- Job: top plate of a small fighting robot. It ties the side walls together, carries the radio board underneath and takes an opponent's blow of 20 N anywhere.
- Datum: above the middle of the wheel axis, y to the rear, in mm. Underside 47.5 above the floor.
- Side walls: 2.5 thick, centred on x = ±32, with tabs 7.58 long at y = -1.5 and -17. Each wall also has a hook whose 3 mm neck ends at y = 29.5.
- Axe drive: slides in from the front between x = ±11.9 and grips the deck's edge at y = -38.5.
- Axe blades: x = ±15.9 to ±18.4. Ahead of y = -66 they dip below deck level, and on the back stroke they do so behind y = 30.5.
- Fork plates: x = 31 to 36 on each side, pushed on from the front as far as y = -68.
- Board: two M2 screws at (0, 20) and (0, -27).
- Tyres start at x = ±56.
- Quantity: 5,000 a year.

The axe decides this outline. It needs a notch open to the front, in two steps: 24.2 mm wide from y = -38.5 for the drive, 0.2 mm clear each side, and 38.2 mm wide from y = -58, which leaves the blades 0.7 mm. The notch leaves two arms running forward to the forks, so the face grain runs fore and aft.

I cut it by laser from 2.5 mm plywood, 104 × 105.5 mm, with 24 mm chamfers at the front corners. The wall slots are 7.5 mm long, so the 7.58 mm tabs press in. They are 2.7 mm wide, so sheet thickness never decides the fit. Two notches 3.1 mm deep in the rear edge take the hooks' necks.

The weak places are the rear corners, 18.75 mm beyond a wall. A 20 N blow there makes 375 N mm across the grain, beside the hook's notch. That needs a test.

The model, in CadQuery:

```python
"""Deck."""

import cadquery as cq

PLY = 2.5  # basswood model plywood, 2.4 to 2.6
PLAY = 0.2  # no joint grips on the sheet's thickness
SLOT = PLY + PLAY
SMALL_HOLE_D = 2.1  # for M2
GEARBOX_T = 18.8
SHAFT_L = 36.8
PLATE_W = 104
PLATE_REAR = 29.5
PLATE_CORNER_R = 2.5
DECK_FRONT = -76
DECK_CHAMFER = 24
FINGER_CHAMFER = 3
WALL_X = 32  # middle of a motor wall
WALL_TAB = 7.5
WALL_TABS_Y = (-1.5, -17)
LUG_NECK = 3  # ahead of it the lug hooks over the deck
BLADE_X = SHAFT_L / 2 - PLY  # inner face of a blade; its outer face is flush with the end of the axe's shaft
CHEEK_X = GEARBOX_T / 2
NOTCH_REAR = -38.5
NOTCH_STEPS = ((CHEEK_X + PLY + PLAY, NOTCH_REAR), (BLADE_X + PLY + 0.7, -58))  # half width, and where it begins
FORK_X = 31  # inner face of an inner fork
DECK_LAP = 68  # the slots of fork and plate meet here
BOARD_Y = -3.5
BOARD_PITCH = 47


def plate_outline(front, corner):
    """The deck without its cut-outs: round corners at the rear, long chamfers at the front."""
    half = PLATE_W / 2
    points = [(-half, PLATE_REAR), (-half, front + corner), (corner - half, front), (half - corner, front), (half, front + corner), (half, PLATE_REAR)]
    return cq.Sketch().polygon(points + points[:1]).vertices().fillet(PLATE_CORNER_R)


deck = cq.Workplane("XY").placeSketch(plate_outline(DECK_FRONT, DECK_CHAMFER)).extrude(PLY)

for half, begin in NOTCH_STEPS:  # room for the axe drive, then for the blades
    deck = deck.pushPoints([(0, (begin + DECK_FRONT) / 2)]).rect(2 * half, begin - DECK_FRONT).cutBlind(PLY)

mouth = NOTCH_STEPS[-1][0]
deck = (
    deck.polyline([
        (-mouth - FINGER_CHAMFER, DECK_FRONT),
        (mouth + FINGER_CHAMFER, DECK_FRONT),
        (mouth, DECK_FRONT + FINGER_CHAMFER),
        (-mouth, DECK_FRONT + FINGER_CHAMFER),
    ])
    .close()
    .cutBlind(PLY)
)

deck = (
    deck.pushPoints([(side * (FORK_X + PLY), -DECK_LAP - DECK_CHAMFER / 2) for side in (-1, 1)])
    .rect(2 * SLOT, DECK_CHAMFER)
    .cutBlind(PLY)
    .pushPoints([(side * WALL_X, y) for side in (-1, 1) for y in WALL_TABS_Y])
    .rect(SLOT, WALL_TAB)
    .cutBlind(PLY)
    .pushPoints([(side * WALL_X, PLATE_REAR) for side in (-1, 1)])
    .rect(SLOT, 2 * (LUG_NECK + 0.1))
    .cutBlind(PLY)
    .pushPoints([(0, BOARD_Y + side * BOARD_PITCH / 2) for side in (-1, 1)])
    .circle(SMALL_HOLE_D / 2)
    .cutBlind(PLY)
)

result = deck
```
